- Job: carry one rotor of a 7 kg quadcopter out from its hub, and hide the rotor's leads.
- Datum: the arm's inner end. The arm is 310 mm long.
- A fitting enters each end by 24 mm and will be made to suit the arm. It has M4 threads on its left and right sides, 8 and 18.5 mm from the arm's end.
- The rotor's axis stands 342 mm from the datum. It pulls upward with up to 50 N.
- An antenna housing is clamped round the arm, centred at 154 mm. It hangs straight down and may not turn. Its 1.13 mm cable enters there from below, through a bush for a 4 mm hole.
- Inside run two 2.6 mm wires, one of 1.8 mm and two of 1.13 mm.
- The fittings leave room for a section up to 22 mm wide and high.
- Outdoor use; 800 a year.

The arm is a cantilever that must also stop a clamp from turning, so I choose an octagonal tube, 20 mm across flats with a 0.8 mm wall. Its flats hold the antenna housing upright. A round tube of that width and wall has 2,230 mm⁴ against 2,970 here.

Bending is highest where the inner fitting ends: 50 N × 318 mm / 297 mm³ = 54 MPa, which is low for 6063-T6. The arm bends by about 2.6 mm at full thrust and weighs about 45 g.

The section is constant, so the piece is sawn from drawn tube and drilled in a jig. Eight 4.5 mm holes in the side flats meet the fittings' threads. They lie at mid height, where vertical bending hardly stresses the wall. One 4 mm hole underneath, at 154 mm, lets the antenna cable in; at its edge 32 MPa rises to about 95, which the alloy still bears.

The model, in CadQuery:

```python
"""Arm tube."""

from math import sqrt
import cadquery as cq

ARM_L = 310
TUBE, TUBE_BEVEL, TUBE_WALL = 20, 4, 0.8
POD_GAP = 32  # from the motor's axis to the tube's end
ARM_SCREWS = (8, 18.5)  # from each end of the tube
BLADE_FROM_MOTOR = 188
COAX_HOLE = 4
CLEAR = {2: 2.4, 2.5: 2.9, 3: 3.4, 4: 4.5, 5: 5.5}


def octagon_bar(inset=0):
    side = TUBE - 2 * inset
    return (
        cq.Workplane("YZ")
        .rect(side, side)
        .extrude(ARM_L)
        .edges("|X")
        .chamfer(TUBE_BEVEL - inset * (2 - sqrt(2)))
    )


TUBE_HOLES = [(x, 0) for x in [*ARM_SCREWS, *(ARM_L - x for x in ARM_SCREWS)]]
TUBE_COAX_HOLE = (ARM_L + POD_GAP - BLADE_FROM_MOTOR, 0, -TUBE / 2)


def make_arm_tube():
    tube = octagon_bar().cut(octagon_bar(TUBE_WALL))
    screw_holes = (
        cq.Workplane("XZ")
        .pushPoints(TUBE_HOLES)
        .circle(CLEAR[4] / 2)
        .extrude(TUBE, both=True)
    )
    coax_hole = (
        cq.Workplane("XY", origin=TUBE_COAX_HOLE)
        .circle(COAX_HOLE / 2)
        .extrude(TUBE_WALL + 1)
    )
    return tube.cut(screw_holes).cut(coax_hole)


result = make_arm_tube()
```
